Behind the beam of a moving gantry hangs a flat cable tray of 2 mm steel, carried at two places 1,916 mm apart by supports that reach back from the gantry's uprights. From the rear face of the upright's 2 mm web, taken as datum, the level underside of the tray begins 47 mm back, or 95 mm at one of the supports, where the tray is notched to let cables in, and ends 329 mm back, and each support bears 80 N, centred 188 mm from the web, while the gantry starts and stops at 2.5 m/s². More than 100 mm below the tray is free; 120 supports are needed a year.

The bending is greatest at the web and fades to nothing at the far edge, so the support is a tapered blade standing on edge: 30 mm deep at the root, 10 mm at the tip and 329 mm long, the full reach of the tray. At the root, 80 N × 188 mm on a section of 4 × 30² / 6 = 600 mm³ gives 25 MPa.

That stress would allow less depth, but the web is only 2 mm thick, and 30 mm of weld spreads the pull over more of it. The straight top edge is level and lies under the tray's whole width, so the tray can be welded along it; at the notched end the weld starts 95 mm from the web.

It is laser cut from 4 mm mild steel with no bends or holes, and the same blank serves both ends. It is coated with the gantry after welding.

CAD program (FreeCAD, mm):

```python
"""Tray lug."""

import FreeCAD as App
import Part
from FreeCAD import Vector

TRAY_T = 2
UPRIGHT_T = 4
WEB_Y = 60
CHAIN_R = 125  # bend radius of the cable chains; the X chain lies in the tray
X_CHAIN_H = 24
X_CHAIN_Y = 125
X_TRAY_FAR = X_CHAIN_Y + 2 * CHAIN_R + X_CHAIN_H / 2 + TRAY_T
TRAY_LUG_H = (30, 10)


def make_tray_lug():
    reach = X_TRAY_FAR - WEB_Y
    x = -UPRIGHT_T / 2
    outline = Part.makePolygon([
        Vector(x, 0, 0),
        Vector(x, reach, 0),
        Vector(x, reach, -TRAY_LUG_H[1]),
        Vector(x, 0, -TRAY_LUG_H[0]),
        Vector(x, 0, 0),
    ])
    return Part.Face(outline).extrude(Vector(UPRIGHT_T, 0, 0))


result = make_tray_lug()
Part.show(result)
```
